This block ties a ball nut to the carriage above it, and takes the blow when the carriage overruns.

Datum: x = 0 at the middle of the carriage's four guide blocks, y = 0 on the screw's axis, z from the module's underside; the axis is at z = 45.
- Carriage: flat roof at z = 80 in a tunnel 71 wide. M5 screws come down at x = ±14, y = ±28; 5 mm dowels at x = 0, y = ±28.
- Nut: flange seat at x = -35, body 39 in diameter and 37 long toward +x, four M5 at y = ±21.7, z = 45 ±12.5. It must find its own centre on the 20 mm screw.
- Buffers, 20 across with 15 mm noses, meet it at x = 7, y = ±22, z = 45.
- A sensor flag needs two M3 at x = -19.5 and -8.5, z = 42, on a face at y = -31.
- Floor at z = 20; cable clips reach z = 26 between y = -35 and -25.
- Thrust 1,080 N; buffer blow about 8 kN, estimated.
- 600 a year.

Two demands collide at the right end: the buffers stop at x = 7, but the carriage screws at x = 14 need metal around them. So the block ends at x = 7 below z = 60, and above that its top reaches on to x = 19, over the buffers.

It is milled from 6061-T6. The nut's seat, its flange face and the top are cut in one set-up, which keeps the nut square to the carriage. The seat is 39.5 mm, so the nut has 0.5 mm of play and centres itself before its screws are tightened. The seat is 37.5 mm deep and leaves a 4.5 mm wall toward the buffers. The buffers' centres, at 22 mm, lie outside the seat's 19.75 mm radius, over solid metal.

The waist is 62 mm wide and the top 68, 1.5 mm clear of the tunnel on each side. The lower corners are cut off by 10 mm and pass over the cable clips. Anodised black.

CAD program (build123d, mm):

```python
"""Nut housing."""

import math
from typing import NamedTuple
from build123d import *

EDGE = 0.5  # lead-in of the nut's seat
TUNNEL_TOP = 80
NUT_SCREWS = (28, 56)  # pattern of the nut housing's four M5
AXIS_Z = 45  # height of the ball screw
PASSAGE_D = 22  # where the screw runs through a wall
NUT_D = 39
NUT_L = 47
FLANGE_T = 10
NUT_PCD = 50
NUT_PLAY = 0.5  # in its housing: it centres itself on the screw, and is screwed fast last, with the carriage at the motor's end
NUT_FACE, BUFFER_FACE, NUT_HOUSING_END, OVERHANG_LOW = -35, 7, 19, 60  # nut housing: the flange's seat, the face that meets the buffers, the top that reaches over them
NUT_HOUSING_W, NUT_HOUSING_WAIST, NUT_HOUSING_LOW, NUT_HOUSING_STEP, NUT_HOUSING_CORNER = 68, 62, 22, 56, 10  # its section
FLAG_SCREW_Z = 42
FLAG_SCREWS = 11
FLAG_X = (NUT_FACE + BUFFER_FACE) / 2  # its middle, on the nut housing's side
SIDES = (-1, 1)
PITCH = {3: 0.5, 4: 0.7, 5: 0.8, 6: 1, 8: 1.25, 10: 1.5}
CORE = {3: 2.5, 4: 3.3, 5: 4.2, 6: 5, 8: 6.8, 10: 8.5}
TIGHT = -0.02
REAM_STOCK, REAM_RUNOUT, DOWEL_LEAD = 0.2, 1.5, 0.4
DOWN = (0, 0, -1)
EAST = (1, 0, 0)
TOP = (Align.CENTER, Align.CENTER, Align.MAX)


class Holes(NamedTuple):
    """Like holes that start at the points `at` and run along `way`."""

    kind: str
    d: float
    depth: float
    at: list
    way: tuple
    through: bool = False
    pilot: float = 0  # drill under a tap or reamer, and its depth
    pilot_depth: float = 0
    head: float = 0  # counterbore, and its depth
    sink: float = 0
    lead: float = 0  # lead-in chamfer


def tapped(m, depth, at, way=DOWN, through=False):
    return Holes("tap", m, depth, at, way, through, CORE[m], depth if through else depth + 3 * PITCH[m])


def reamed(d, depth, at, way=DOWN, through=False):
    return Holes("ream", d, depth, at, way, through, round(d) - REAM_STOCK, depth if through else depth + REAM_RUNOUT, lead=DOWEL_LEAD)


def milled(d, depth, at, way, through=False):
    return Holes("mill", d, depth, at, way, through)


def seats(holes, grip=0):
    """Where the heads of the screws bear: in the counterbore, or on a piece `grip` thick that lies over the hole."""
    way = Vector(holes.way)
    return [Plane(Vector(p) + way * (holes.sink - grip), z_dir=-way).location for p in holes.at]


def cut_holes(table):
    """Takes a table of holes out of the piece that is being built."""
    for h in table.values():
        with Locations(*seats(h, h.sink)):
            Cylinder(h.d / 2, h.depth, align=TOP, mode=Mode.SUBTRACT)
            if h.pilot_depth > h.depth:
                Cylinder(h.pilot / 2, h.pilot_depth, align=TOP, mode=Mode.SUBTRACT)
            if h.sink:
                Cylinder(h.head / 2, h.sink, align=TOP, mode=Mode.SUBTRACT)
            if h.lead:
                Cone(h.d / 2, h.d / 2 + h.lead, h.lead, align=TOP, mode=Mode.SUBTRACT)


def row(count, pitch):
    return [(k - (count - 1) / 2) * pitch for k in range(count)]


def corners(a, b):
    return [(s * a / 2, t * b / 2) for s in SIDES for t in SIDES]


def box_outline(x0, x1, y0, y1, r=0):
    return [(x0, y0, r), (x1, y0, r), (x1, y1, r), (x0, y1, r)]


def shape(outline, plane=Plane.XY):
    """A sketch through corners (u, v) or (u, v, radius), given anticlockwise."""
    with BuildSketch(plane) as sketch:
        Polygon(*[p[:2] for p in outline], align=None)
        for u, v, r in (p for p in outline if len(p) > 2 and p[2]):
            fillet(sketch.vertices().sort_by_distance((u, v, 0))[0], r)
    return sketch.sketch


def nut_spots():
    """The four screws of the 20 x 20 ball nut's flange, in y and z from its axis."""
    return corners(NUT_PCD * math.cos(math.radians(30)), NUT_PCD * math.sin(math.radians(30)))


def nut_housing_outline():
    w, n, c, low, step = NUT_HOUSING_W / 2, NUT_HOUSING_WAIST / 2, NUT_HOUSING_CORNER, NUT_HOUSING_LOW, NUT_HOUSING_STEP
    half = [(n - c, low), (n, low + c), (n, step, 12), (w, step + 9), (w, TUNNEL_TOP)]
    return half + [(-p[0], *p[1:]) for p in reversed(half)]


def on_screw(x):
    return [(x, 0, AXIS_Z)]


def nut_housing_holes():
    return {
        "ball nut seat": milled(NUT_D + NUT_PLAY, NUT_L - FLANGE_T + NUT_PLAY, on_screw(NUT_FACE), EAST)._replace(lead=EDGE),
        "screw's passage": milled(PASSAGE_D, BUFFER_FACE - NUT_FACE, on_screw(NUT_FACE), EAST, through=True),
        "ball nut screws": tapped(5, 12, [(NUT_FACE, y, AXIS_Z + z) for y, z in nut_spots()], EAST),
        "carriage screws": tapped(5, 14.5, [(x, y, TUNNEL_TOP) for x, y in corners(*NUT_SCREWS)]),
        "dowels": reamed(5 + TIGHT, 8, [(0, y, TUNNEL_TOP) for y in row(2, NUT_SCREWS[1])]),
        "flag screws": tapped(3, 6.5, [(FLAG_X + x, -NUT_HOUSING_WAIST / 2, FLAG_SCREW_Z) for x in row(2, FLAG_SCREWS)], (0, 1, 0)),
    }


with BuildPart() as block:
    extrude(shape(nut_housing_outline(), Plane.YZ.offset(NUT_FACE)), NUT_HOUSING_END - NUT_FACE)
    extrude(shape(box_outline(BUFFER_FACE, NUT_HOUSING_END, NUT_HOUSING_LOW, OVERHANG_LOW), Plane.XZ), NUT_HOUSING_W, both=True, mode=Mode.SUBTRACT)
    cut_holes(nut_housing_holes())

result = block.part
```
